- Carries a sealed electrical junction box inside the frame of a pruning robot.
- The box is 110 x 80 mm with four M4 screws on a 96 x 66 mm pattern, driven from inside the frame.
- Datum: the middle of the box's back. A post's flat face stands 60 mm to one side, square to the box's back; it is the only support.
- A closed side panel lies 16 mm behind the box's back, so nothing can be held or tightened from there.
- Allow 50 N in any direction for knocks and for pulling the plugs.
- Outdoors, vibration from a cutter. 10 a year.

With a panel behind it, the plate must hold the screws by itself. I use 4 mm 6061-T6, laser cut and then tapped M4, which gives nearly six threads and needs no nuts.

The plate is 115 x 80 mm. It matches the box on three sides and runs on to the post, where its whole 80 mm edge is welded. A 70 x 44 mm window takes out metal behind the box and leaves 18 mm strips above and below.

The weak place is beside the window, where its rounded corners begin on the post's side. 50 N square to the box's far edge, 80 mm away, gives 4 N m on two strips of 18 x 4 mm, or about 42 MPa even without help from the box. The two free corners are rounded to 6 mm.

The part in CadQuery (millimetres):

```python
"""Junction plate. The origin lies 4 mm behind the middle of the box's back, which rests on z = 4; the post's face is at x = 60."""

import cadquery as cq

MID_PLATE = 4
NOSE_S = 380
JUNCTION_S = 320
JUNCTION_L = 110
JUNCTION_W = 80
JUNCTION_SCREWS = (96, 66)


window = cq.Workplane("XY").rect(70, 44).extrude(MID_PLATE).edges("|Z").fillet(10)

plate = (
    cq.Workplane("XY", origin=(-JUNCTION_L / 2, 0, 0))
    .box(NOSE_S - JUNCTION_S + JUNCTION_L / 2, JUNCTION_W, MID_PLATE, centered=(False, True, False))
    .edges("|Z and <X")
    .fillet(6)
    .cut(window)
    .faces(">Z")
    .workplane(origin=(0, 0, 0))
    .rect(*JUNCTION_SCREWS, forConstruction=True)
    .vertices()
    .hole(4)
)

result = plate
```
